The edge of a robot's paddle-shaped arm must glow evenly all round; this is the piece that shows the light. It lies between two plastic shells whose edges are 10 mm apart and have the same outline: a 54 mm radius round the pivot, 37 mm at the tip, centres 299 mm apart. Round bosses of the outer shell, up to 8.3 mm thick, cross the gap on the middle line, 39 mm above the pivot and 45, 165 and 290 mm below it. The light is a COB LED strip, with its chips close together under one coat, 5 mm wide and 2 thick, that shines outward and has to run once round without a break. A visitor may pull the tip sideways with 100 N, which the shells pass on to a 3 mm aluminium spine. It lies in the inner shell, flush with its edge, and the bosses are screwed to it. Two per robot make 400 a year.

Opal acrylic scatters the light, and a laser leaves its edge smooth enough to show. The part is flat, so I cut it from sheet, and no mould is needed. Cast sheet sold as 10 mm may be 1.4 mm thicker or thinner than the gap between the shells: a thicker ring would hold them apart, and a thinner one would rattle. So I take 12 mm cast sheet, at least 10.4 mm thick, and have the outer face milled down to 10 mm, at most 0.2 less, before the groove is cut.

The visible ring is 8 mm wide. The LED strip lines its inner side, and those 8 mm blend the single light points. At the topmost boss 3 mm are left inside the ring, enough for the 2 mm strip to pass.

A ring this slim would shift between the shells, so three ribs, 20 mm wide, tie its long sides together. Each has a hole, 8.6 mm wide, that sits over a boss. That places the ring without glue or screws, and the shells trap it. Three round holes would forgive only 0.3 mm between the first rib's boss and the last one's, 245 mm apart. The shrinkage of moulded ABS varies by about 0.15% either way, which is 0.37 mm here, and the laser may add 0.1, so some rings would miss by up to 0.17 mm. The holes 165 and 290 mm below the pivot are therefore slots along the arm, 8.6 mm wide and 10.6 long, which forgive 1.3 mm and still keep the ring from turning; the one at 45 mm is round and places the ring.

The ribs would block the strip, so a groove 3 mm wide and 5.5 deep is milled across their ends, from the outer face. It leaves 4.5 mm of acrylic beneath. The shells and the spine carry a visitor's pull, and the acrylic is mainly pressed between them.

CAD program (build123d, mm):

```python
"""Fin rim. The lit edge; its three ribs sit on the outer shell's bosses."""

import math
from build123d import *

FIN_R0 = 54
FIN_R1 = 37
FIN_LENGTH = 390
RIM_T = 10
FIN_SCREWS = (39, -45, -165, -290)
RIM_W = 8
RIB_W = 20
RIB_SLOT = 2  # the slots are so much longer than wide
STRIP_GROOVE = (3, 5.5)
MAX = Align.MAX
MID = Align.CENTER
DOWN = (MID, MID, MAX)
BELOW = (0, 0, -1)


def sin(a): return math.sin(math.radians(a))


def cos(a): return math.cos(math.radians(a))


def fin_outline(inset=0, r0=FIN_R0, r1=FIN_R1):
    """A tapered paddle that hangs from its pivot toward -y."""
    span = FIN_LENGTH - FIN_R0 - FIN_R1
    a = math.degrees(math.asin((r0 - r1) / span))
    top, tip = ((r0 - inset) * cos(a), -(r0 - inset) * sin(a)), ((r1 - inset) * cos(a), -span - (r1 - inset) * sin(a))
    with BuildSketch(mode=Mode.PRIVATE) as outline:
        with BuildLine():
            ThreePointArc(top, (0, r0 - inset), (-top[0], top[1]))
            Line((-top[0], top[1]), (-tip[0], tip[1]))
            ThreePointArc((-tip[0], tip[1]), (0, -span - r1 + inset), tip)
            Line(tip, top)
        make_face()
    return outline.sketch


def holes(where, points, diameter, depth):
    with Locations(where):
        with Locations(*points):
            Cylinder(diameter / 2, depth, align=DOWN, mode=Mode.SUBTRACT)


def level(z): return Pos(0, 0, z)


def rim_lining(width):
    with BuildSketch(mode=Mode.PRIVATE) as lining:
        add(fin_outline(RIM_W))
        add(fin_outline(RIM_W + width), mode=Mode.SUBTRACT)
    return lining.sketch


with BuildPart() as rim:
    with BuildSketch():
        add(fin_outline())
        add(fin_outline(RIM_W), mode=Mode.SUBTRACT)
        with Locations(*[(0, y) for y in FIN_SCREWS[1:]]):
            Rectangle(2 * FIN_R0, RIB_W)
        add(fin_outline(), mode=Mode.INTERSECT)
    extrude(amount=RIM_T, dir=(0, 0, 1))
    holes(level(RIM_T), [(0, FIN_SCREWS[1])], 8.6, RIM_T)  # places the ring
    with BuildSketch():
        with Locations(*[(0, y) for y in FIN_SCREWS[2:]]):
            SlotCenterToCenter(RIB_SLOT, 8.6, rotation=90)  # the outer shell's shrinkage varies along the fin
    extrude(amount=RIM_T, dir=(0, 0, 1), mode=Mode.SUBTRACT)
    extrude(level(RIM_T) * rim_lining(STRIP_GROOVE[0]), STRIP_GROOVE[1], dir=BELOW, mode=Mode.SUBTRACT)

result = rim.part
```
